- Carries heat from the transistors of a quadcopter's speed controller to an aluminium heat spreader above, about 2 W in a hover.
- Datum: centre of the board's four screw holes, x across, y along, mm.
- The spreader's underside is 2 mm above the board. The transistors stand about 1 mm high, not all quite level.
- The spreader is 29.6 x 48.6 mm, plus ears at its four screws. Its edge is anodised metal next to live leads.
- Grommets 6.2 mm across stand at (±15.25, ±15.25) and clamp the ears. Nothing may get under them.
- Solder pads begin at x = ±16.8 and at y = 27.3.
- It must insulate. 2,000 a year.

The transistor tops aren't level, so the pad has to be soft enough to bed over them. I take a soft silicone sheet, filled to conduct heat but not current, and die cut it; a flat outline needs nothing more.

There is about 1 mm between transistors and spreader. A 1.5 mm pad is pressed in by about 0.5 mm there, which takes up the differences in height, and it still stays 0.5 mm clear of the bare board.

The outline is 32 x 51 mm. That laps 1.2 mm past the spreader's straight edges, so a lead pushed up from below meets silicone before metal there. It still ends 0.8 mm short of the solder pads at the sides. The ears aren't lapped: they reach x = ±18.3, and their corners stand bare up to 0.5 mm outside the grommets. Leads that pass there must keep their own insulation whole.

Four notches, 7.5 mm long and 4.5 mm deep, clear the grommets by 0.65 mm, so the pad can't creep under them and tilt the spreader. Corners are rounded at 1 mm.

CAD program (build123d, mm):

```python
"""Thermal pad."""

from build123d import *

THERMAL_PAD_T, THERMAL_PAD_QUARTER = 1.5, [(16, 11.5), (11.5, 11.5), (11.5, 19), (16, 19), (16, 25.5)]  # the soft pad beds the MOSFETs and laps past the spreader's edge


def whole(half):
    """A symmetric outline from its half at positive x."""
    points = [*half, *((-x, y) for x, y in reversed(half) if x)]
    return [p for k, p in enumerate(points) if p[0] or p[1] != points[k - 1][1]]


def four_quarters(quarter):
    """An outline that is symmetric both ways, from its quarter at positive x and y."""
    return whole([*((x, -y) for x, y in reversed(quarter)), *quarter])


def outline(points, radius=0, plane=Plane.XY):
    with BuildSketch(plane) as sketch:
        Polygon(*points, align=None)
        if radius:
            fillet(sketch.vertices(), radius)
    return sketch.sketch


points = four_quarters(THERMAL_PAD_QUARTER)
thickness = THERMAL_PAD_T
holes = {}
radius = 1

with BuildPart() as piece:
    extrude(outline(points, radius), amount=thickness)
    for diameter, places in holes.items():
        with Locations(*places):
            Hole(diameter / 2)

result = piece.part
```
